Background: a robot's upper body rises 150 mm on two rails. This is the upright that holds them.

Datum: deck top, under the lifting actuator's axis; x forward.
- Rails: 15 mm wide, 320 long, back to the plane x 41, at y ±31, centred at z 402; eight M3 screws each at 40 mm pitch. The right rail is located by two 4 mm dowels at y −21.5, z 282 and 522.
- End stops on the same plane: M4 pairs at y ±6, z 328 and 513.
- Deck threads: M6 at x −40 and 20, y ±80.
- Actuator: goes in from behind; its foot bolt, at z 22, needs a key from either side.
- Cover tube, z 174 to 439: inside 124 mm square, centred at x −15, lowered from above. M3 fixings through its front wall at y ±48, z 186 and 419.
- Load: 100 N forward, 632 mm up and 196 mm off centre.
- Yearly need: 3,000.

A channel open to the rear suits this: the rails lie on the inside of its web and the actuator stands between its flanges. I fold it from 3 mm S235, laser-cut and zinc plated. Three millimetres gives the M3 rail screws six turns of thread. Threads and dowel holes are made in one jig, because they set the rails' line.

The channel is 123 mm wide, which leaves 0.5 mm a side inside the tube. Its flanges widen toward the deck, from 36 mm to 96 mm deep, as the moment grows.

Feet fold outward from the flanges to the M6 screws. The push makes 63 N m at the deck, 32 a foot. Being off centre, it also twists the channel by 19.6 N m: 163 N forward on the near flange and 163 N back on the other, 120 mm apart. The tube holds the channel against twist from its lower screws up; over the 186 mm below them, the near foot gets up to 30 N m more. At 62 N m, over the 60 mm between screw rows, that is up to about 1,030 N a screw. From the screw head's edge to the flange is 13.5 mm, so half a foot bends at up to about 221 MPa, against 235. That holds, but with little to spare, and only with the tube screwed on.

A 16 mm hole in each flange lets the key reach the foot bolt. Pressed standoffs hold the tube 3 mm off the web.

The model, in CadQuery:

```python
"""Mast. The origin is on the floor; the brief's datum lies at x 42, y 0, z 76 here."""

import cadquery as cq

SIDES = (-1, 1)  # right, left
FAR = 600  # reach of a cut that goes right through
HEAVY = 3
CLEAR = {2: 2.4, 3: 3.4, 4: 4.5, 5: 5.5, 6: 6.6}  # clearance holes by thread
STANDOFF_D = 4.2  # hole of an M3 self-clinching standoff
DECK_LOW, DECK_T = 70, 6  # the deck's underside above the floor, and its thickness
DECK = DECK_LOW + DECK_T
STROKE, OVERRUN = 150, 3  # the top stop lies beyond the scatter of the actuator's end switch
COLUMN = 128
COLUMN_T = 2
COLUMN_SCREW_Y, COLUMN_SCREW_Z = 48, (262, 495)  # in the cover tube's front wall
MAST_X, MAST_TOP, COLUMN_PLAY = 86, 645, 0.5  # web's front face
MAST_HALF = COLUMN / 2 - COLUMN_T - COLUMN_PLAY
MAST_EDGE = [(-10, 130), (50, 335)]  # its flanges widen to gussets between these
MAST_FOOT_FRONT, MAST_FOOT_OUT, MAST_SCREWS, MAST_SCREW_Y = 74, 92, (2, 62), 80
RAIL_Y = 31
RAIL_Z = 478
DOWEL, DOWEL_PITCH = (4, 6), 240  # ISO 2338; the right rail is set against two
DOG_Z, STOP_BLOCK, STOP_PITCH = 420, (16, 25, 12), 12  # a block on the carriage runs between two on the mast
ACTUATOR_X = 42
PIN_H = 22
ACCESS_D = 16
PROFILE_RAIL_L = 320  # rail length; cut to order
PROFILE_RAIL_WR = 15  # rail width
PROFILE_RAIL_PITCH = 40  # rail holes' pitch
PROFILE_RAIL_END = 6  # least distance from a rail hole to the rail's end

MAST_SCREW_PLACES = [(x, s * MAST_SCREW_Y) for s in SIDES for x in MAST_SCREWS]
RAIL_X = MAST_X - HEAVY
RAIL_HOLES = (PROFILE_RAIL_L - 2 * PROFILE_RAIL_END) // PROFILE_RAIL_PITCH + 1
DOWELS = [((PROFILE_RAIL_WR + DOWEL[0]) / 2 - RAIL_Y, RAIL_Z + s * DOWEL_PITCH / 2) for s in SIDES]
TRAVEL = STROKE + OVERRUN
STOP_BLOCKS = (DOG_Z - STOP_BLOCK[0], DOG_Z + TRAVEL + STOP_BLOCK[0])
STOP_SCREWS = [(s * STOP_PITCH / 2, z) for z in STOP_BLOCKS for s in SIDES]
COLUMN_SCREWS = [(s * COLUMN_SCREW_Y, z) for s in SIDES for z in COLUMN_SCREW_Z]

(back, _), relief = MAST_EDGE[0], 3 * HEAVY
height = MAST_TOP - DECK - relief

# web and flanges, bent from one sheet
channel = cq.Workplane("XY", origin=(back, 0, DECK + relief))
inside = (
    channel.box(RAIL_X - back, 2 * (MAST_HALF - HEAVY), height, centered=(False, True, False))
    .edges("|Z and >X")
    .fillet(HEAVY)
)
mast = (
    channel.box(MAST_X - back, 2 * MAST_HALF, height, centered=(False, True, False))
    .edges("|Z and >X")
    .fillet(2 * HEAVY)
    .cut(inside)
)
edge = (
    cq.Workplane("XZ")
    .polyline([
        (back - 1, MAST_EDGE[0][1]),
        *MAST_EDGE,
        (MAST_EDGE[1][0], MAST_TOP + 1),
        (back - 1, MAST_TOP + 1),
    ])
    .close()
    .extrude(FAR, both=True)
)
mast = mast.cut(edge)

# feet, bent outwards
foot = (
    cq.Workplane("YZ", origin=(back, 0, 0))
    .polyline([
        (MAST_HALF - HEAVY, DECK + 2 * relief),
        (MAST_HALF - HEAVY, DECK),
        (MAST_FOOT_OUT, DECK),
        (MAST_FOOT_OUT, DECK + HEAVY),
        (MAST_HALF, DECK + HEAVY),
        (MAST_HALF, DECK + 2 * relief),
    ])
    .close()
    .extrude(MAST_FOOT_FRONT - back)
    .edges("|X and <Y and <Z")
    .fillet(2 * HEAVY)
    .edges(cq.selectors.NearestToPointSelector(((back + MAST_FOOT_FRONT) / 2, MAST_HALF, DECK + HEAVY)))
    .fillet(HEAVY)
)
mast = mast.union(foot).union(foot.mirror("XZ"))

# holes in the feet
mast = mast.cut(
    cq.Workplane("XY", origin=(0, 0, DECK)).pushPoints(MAST_SCREW_PLACES).circle(CLEAR[6] / 2).extrude(HEAVY)
)

# holes in the web
web = cq.Workplane("YZ", origin=(RAIL_X, 0, 0))
mast = (
    mast.cut(
        web.center(0, RAIL_Z)
        .rarray(2 * RAIL_Y, PROFILE_RAIL_PITCH, 2, RAIL_HOLES)
        .circle(3 / 2)
        .extrude(HEAVY)
    )
    .cut(web.pushPoints(DOWELS).circle(DOWEL[0] / 2).extrude(HEAVY))
    .cut(web.pushPoints(STOP_SCREWS).circle(CLEAR[4] / 2).extrude(HEAVY))
    .cut(web.pushPoints(COLUMN_SCREWS).circle(STANDOFF_D / 2).extrude(HEAVY))
)

# a key reaches the lower pivot here
mast = mast.cut(
    cq.Workplane("XZ").center(ACTUATOR_X, DECK + PIN_H).circle(ACCESS_D / 2).extrude(FAR, both=True)
)

result = mast
```
